A figure's swinging tail hangs on a vertical axis behind its trunk frame. Please design the upright that carries the tail's two bearing plates and also serves as its end stop.

Heights are from the floor. The upright's middle stands 80 mm ahead of the tail's axis. Two horizontal frame rails, 38.1 mm square, butt against its front face with their middles at 1,080 and 1,260 mm. The bearing plates, 7.9 mm thick, reach round it from behind with open notches 29 mm deep and 38.4 mm wide, at 1,062 to 1,070 and 1,225 to 1,233 mm. At the end of its swing, a 12.7 mm thick horn on the tail lands flat on one side, 19 mm from the middle, at a height of 1,142 mm.

The horn pushes with up to 4.4 kN. A pull on the tail loads the plates fore and aft with 2.1 kN each. The limit is 141 MPa; 40 a year.

The notches and the horn call for a 38.1 mm square with flat sides, and everything else is welded on. A sawn piece of square tube in mild steel gives that without machining.

The horn decides the wall. It pushes 62 mm above the lower rail and 118 mm below the upper one, so the bending is 4.4 kN x 62 x 118 / 180 mm = 179 N m. A 2.5 mm wall has a section modulus of 3,780 mm³, which gives 47 MPa. The plates load the post close to the rails: the upper one adds only 2.1 kN x 31 x 149 / 180 mm = 54 N m in the other direction.

The post runs from 1,055 to 1,285 mm, 230 mm in all. That is 6 mm past the outer edge of each rail, so a weld bead fits all round the rail's end, and the lower plate still has 7 mm of post below it. Both ends are cut square.

CAD program (CadQuery, mm):

```python
"""Rear post, drawn lying along x: x = 0 is its lower end, 1,055 mm above the floor."""

import cadquery as cq

TRUNK_TUBE = (38.1, 38.1, 2.5)  # width, height, wall
TUBE_CORNER = 1.5  # corner radius of a tube, in walls
REAR_POST_TOP, POST_FOOT = 1285, 1055

width, height, wall = TRUNK_TUBE
length = REAR_POST_TOP - POST_FOOT

bore = (
    cq.Workplane("XY")
    .box(length, width - 2 * wall, height - 2 * wall, centered=(False, True, True))
    .edges("|X")
    .fillet((TUBE_CORNER - 1) * wall)
)
tube = (
    cq.Workplane("XY")
    .box(length, width, height, centered=(False, True, True))
    .edges("|X")
    .fillet(TUBE_CORNER * wall)
    .cut(bore)
)

result = tube
```
